A small electric delivery vehicle has a welded steel frame. Its two lower rails are 25 mm square tubes whose inner faces stand 496 mm apart, and this piece ties them together. It also holds either an equipment tray on its upper face or a belly panel on its lower one, by M6 screws 170 mm to each side of its middle. Both faces must be level with those of the rails, and the sheets must lie flat on them. Once the frame is welded, only the screwed face can be reached. The heaviest tray puts 200 N on one member, three times that over kerbs. The frame is powder coated as a whole. We need 150 a year.

The piece must match 25 mm rails and weld to them, so I take the same stock: square tube 25 x 25 x 2 in S235, sawn to 496 mm with plain ends that butt against the rails.

Over a kerb each screw carries 300 N, 78 mm from the rail. That makes 23 N m. At the section weakened by the screw's hole the stress is about 26 MPa, so the tube has ample reserve.

A 2 mm wall is too thin for a good M6 thread and nobody can hold a nut inside, so each screw gets a blind rivet nut. Its hole is 9 mm, countersunk at 90 degrees to 11 mm, so that the nut's head lies flush and the sheet rests on the tube. Only one face is drilled. The same piece therefore serves tray and belly panel, simply turned over.

The model, in build123d:

```python
"""Cross member, drawn along z about its middle. Its screwed face is +y, which is turned up for the tray and down for the belly panel."""

from build123d import *

TUBE, TUBE_WALL, TUBE_CORNER = 25, 2, 3
RIVET_NUT_HOLE, RIVET_NUT_HEAD, RIVET_HOLE = 9, 11, 4.2
VENT = RIVET_HOLE  # after welding, a tube's vent can take the rivet of a cable clip
FRAME_X = 273  # outer face of the rails and posts
CROSS_HOLES = (-170, 170)
Y = Vector(0, 1, 0)


def seat(point, way, x_dir=None):
    """Places a piece at a point, with its z axis along `way`."""
    return Location(Plane(point, x_dir=x_dir, z_dir=way))


CROSS_LENGTH = 2 * (FRAME_X - TUBE)
length = CROSS_LENGTH
nuts = CROSS_HOLES
vent = False

with BuildPart() as piece:
    with BuildSketch():
        RectangleRounded(TUBE, TUBE, TUBE_CORNER)
        RectangleRounded(TUBE - 2 * TUBE_WALL, TUBE - 2 * TUBE_WALL, TUBE_CORNER - TUBE_WALL, mode=Mode.SUBTRACT)
    extrude(amount=length / 2, both=True)
    for z in nuts:
        with Locations(seat((0, TUBE / 2, z), Y)):
            CounterSinkHole(RIVET_NUT_HOLE / 2, RIVET_NUT_HEAD / 2, 2 * TUBE_WALL, 90)
    if vent:
        with Locations(seat((0, TUBE / 2, 0), Y)):
            Hole(VENT / 2, 2 * TUBE_WALL)

result = piece.part
```
